This part carries a 4.2 kg mains instrument that hangs from its front plate alone, with 100 N possible on the lid 240 mm back; 2,000 a year, indoors, and nothing burning may fall out. In mm from the centre of its lower front edge (x right, y back, z up), the plate offers M4 studs at x ±96, z 12, 59 and 70; a rear panel takes M3 screws at y 263.5, x ±96, z 12 and 70; and a lid 207.6 wide inside takes M3 screws through its sides at y 26, 133 and 240, z 73. A transformer bolts down with M4 at x 29 and 85, y 79 and 149; a board sits at z 10 on M3 points at x -94 and 12, y 40 and 169, and x ±31 and ±94, y 241; a 9 W heat sink stands by the left wall, y 62 to 154; a rocker 12.8 x 20.2 reaches back at x 89, z 29. Earth leads need M4 studs in the floor at x 86, y 178 and x 50, y 38, and the mains wires are tied to the right wall at y 66 and 166, z 64.

The overhang decides the shape: a U of 1.2 mm steel whose 80 mm walls act as deep beams. Each wall ends in 15 mm flanges, front and rear, which take the studs and the rear panel's clinch nuts. That makes six bends, all at one 1.2 mm radius. The right front flange is notched to clear the rocker.

Two ribs cross the floor under the transformer's bolts. They rise 4 mm, which stiffens the sheet and hides 4 mm bolt heads, so the underside stays flat. The floor has no vents, only notches of 3 x 3.4 mm at its corners for the bends, which are still to be checked against the fire rule. The flat floor is 200 mm wide at the ends, which puts the right front notch 4.6 mm clear of the mains rocker. At 190 mm each notch would be 3 x 8.4 mm, and this one would open 0.4 mm under the rocker's edge, so a burning drip could fall out. Air passes through 3 x 16 mm slots in the walls, three rows of 18 by the heat sink and two rows by the transformer.

I have it turret punched, because one set-up then makes slots, ribs and two small cable-tie bridges in the right wall. Powder coating follows, with a 12 mm circle of the floor's upper side masked around each earth stud, because the earth must meet bare steel. The front flanges are the weak place under the 100 N load and need a load test.

The part in build123d (millimetres):

```python
"""Tray. The origin lies 4 mm in front of the centre of its lower front edge, and 3 mm below it."""

from build123d import *

PLATE_H = 88
PLATE_T = 4
MID = PLATE_H / 2
ROCKER_AT = (89, 32)
BODY_W, BODY_H, BODY_D = 210, 82, 265
SHEET = 1.2
REAR_T = 1.5
BEND_R = 1.2
FLANGE = 15
CASE_PLAY = 0.4  # room for two coats of powder and the brake's scatter
CORNER = SHEET + BEND_R
BOTTOM, TOP = MID - BODY_H / 2, MID + BODY_H / 2
WALL_TOP = TOP - SHEET - CASE_PLAY
WALL_X = BODY_W / 2 - SHEET - CASE_PLAY
BACK = PLATE_T + BODY_D
TRAY_BACK = BACK - REAR_T
FLANGE_H, FIX_PITCH, ROCKER_NOTCH = 72, (192, 58), (8, 22)
BRACE_Z = 62  # a second pair of upper studs shares the pull of the overhanging case
WALL_END, FLOOR_END = CORNER + 0.6, 200  # the corners are notched for the brake, but not under the mains rocker
COVER_SCREW_Y, COVER_SCREW_Z = (30, 137, 244), 76
VENT, VENT_PITCH, VENT_COUNT, VENT_Y = (16, 3), 7, 18, 112  # in the walls only, as nothing burning may fall through the floor
VENT_Z = {-1: (17, 39, 61), 1: (17, 52)}  # rows beside the heat sink and beside the transformer
RIB, RIB_R = (184, 16, 4), 4  # two ribs across the floor carry the transformer
BRIDGE, BRIDGE_Y, BRIDGE_Z = (16, 4, 2.8), (70, 170), 67  # cable tie bridges
FLOOR_EARTHS = [(86, 182), (50, 42)]
CLEAR, CLINCH = {3: 3.6, 4: 4.8}, 4.2  # holes for screws (ISO 273 coarse, as they lie across bends) and for clinch parts
MAIN_HOLES = [(x, y) for y in (44, 173) for x in (-94, 12)] + [(x, 245) for x in (-94, -31, 31, 94)]
CORE_AT = (57, 118)
LIMB = 14
ON = (Align.CENTER, Align.CENTER, Align.MIN)


def corners(pitch, centre=(0, 0)):
    return [(centre[0] + i * pitch[0] / 2, centre[1] + j * pitch[1] / 2) for j in (-1, 1) for i in (-1, 1)]


FIXINGS = corners(FIX_PITCH, (0, MID))
STUDS = FIXINGS + [(x, BRACE_Z) for x, _ in FIXINGS[:2]]
CORE_PITCH = (4 * LIMB, 5 * LIMB)
CORE_SCREWS = corners(CORE_PITCH, CORE_AT)
RIB_Y = [y for _, y in CORE_SCREWS[::2]]


def channel(width, height, t, r=BEND_R):
    """Section of a sheet bent to a U, standing on its web."""
    with BuildSketch() as section:
        RectangleRounded(width, 2 * height, r + t, align=ON[1:])
        offset(amount=-t, mode=Mode.SUBTRACT)
        Rectangle(width, height, align=ON[1:], mode=Mode.INTERSECT)
    return section.sketch


def ribs():
    """The floor's embossed ribs as solids."""
    length, width, rise = RIB
    with BuildPart() as forms:
        with BuildSketch(Plane.XY.offset(BOTTOM)), Locations([(0, y) for y in RIB_Y]):
            RectangleRounded(length + 2 * rise, width + 2 * rise, RIB_R + rise)
        extrude(amount=rise, taper=45)
    return forms.part


length, width, rise = BRIDGE
with BuildPart() as tray:
    with BuildSketch(Plane.XZ.offset(-PLATE_T - WALL_END)), Locations((0, BOTTOM)):
        add(channel(2 * WALL_X, WALL_TOP - BOTTOM, SHEET))
    extrude(amount=PLATE_T + 2 * WALL_END - TRAY_BACK)
    with Locations((0, (PLATE_T + TRAY_BACK) / 2, BOTTOM)):
        Box(FLOOR_END, TRAY_BACK - PLATE_T, SHEET, align=ON)
    with Locations((0, 0, SHEET)):
        add(ribs())
    add(ribs(), mode=Mode.SUBTRACT)
    # End flanges for the front plate and the rear panel
    with BuildSketch(Plane.XY.offset(MID)), Locations((0, (PLATE_T + TRAY_BACK) / 2)):
        RectangleRounded(2 * WALL_X, TRAY_BACK - PLATE_T, CORNER)
        RectangleRounded(2 * (WALL_X - SHEET), TRAY_BACK - PLATE_T - 2 * SHEET, BEND_R, mode=Mode.SUBTRACT)
        Rectangle(2 * (WALL_X - FLANGE), BODY_D, mode=Mode.SUBTRACT)
    extrude(amount=FLANGE_H / 2, both=True)
    with Locations((WALL_X - FLANGE, PLATE_T, ROCKER_AT[1])):
        Box(2 * ROCKER_NOTCH[0], 2 * SHEET, ROCKER_NOTCH[1], mode=Mode.SUBTRACT)
    for y, places, d in ((PLATE_T + SHEET, STUDS, CLEAR[4]), (TRAY_BACK, FIXINGS, CLINCH)):
        with BuildSketch(Plane.XZ.offset(-y)), Locations(places):
            Circle(d / 2)
        extrude(amount=SHEET, mode=Mode.SUBTRACT)
    with BuildSketch(Plane.YZ):
        with Locations([(y, COVER_SCREW_Z) for y in COVER_SCREW_Y]):
            Circle(CLINCH / 2)
    extrude(amount=WALL_X, both=True, mode=Mode.SUBTRACT)
    for side, rows in VENT_Z.items():
        with BuildSketch(Plane.YZ), Locations([(VENT_Y, z) for z in rows]), GridLocations(VENT_PITCH, 0, VENT_COUNT, 1):
            SlotOverall(*VENT, rotation=90)
        extrude(amount=side * WALL_X, mode=Mode.SUBTRACT)
    with BuildSketch(Plane.XY.offset(BOTTOM)):
        for places, d in ((MAIN_HOLES, CLINCH), (CORE_SCREWS, CLEAR[4]), (FLOOR_EARTHS, 4)):
            with Locations(places):
                Circle(d / 2)
    extrude(amount=SHEET + RIB[2], mode=Mode.SUBTRACT)
    for x, mode in ((WALL_X - SHEET, Mode.ADD), (WALL_X, Mode.SUBTRACT)):
        with BuildSketch(Plane.XY.offset(BRIDGE_Z)), Locations([(x, y) for y in BRIDGE_Y]):
            Trapezoid(length, rise, 45, rotation=90, align=ON[1:])
        extrude(amount=width / 2, both=True, mode=mode)

result = tray.part
```
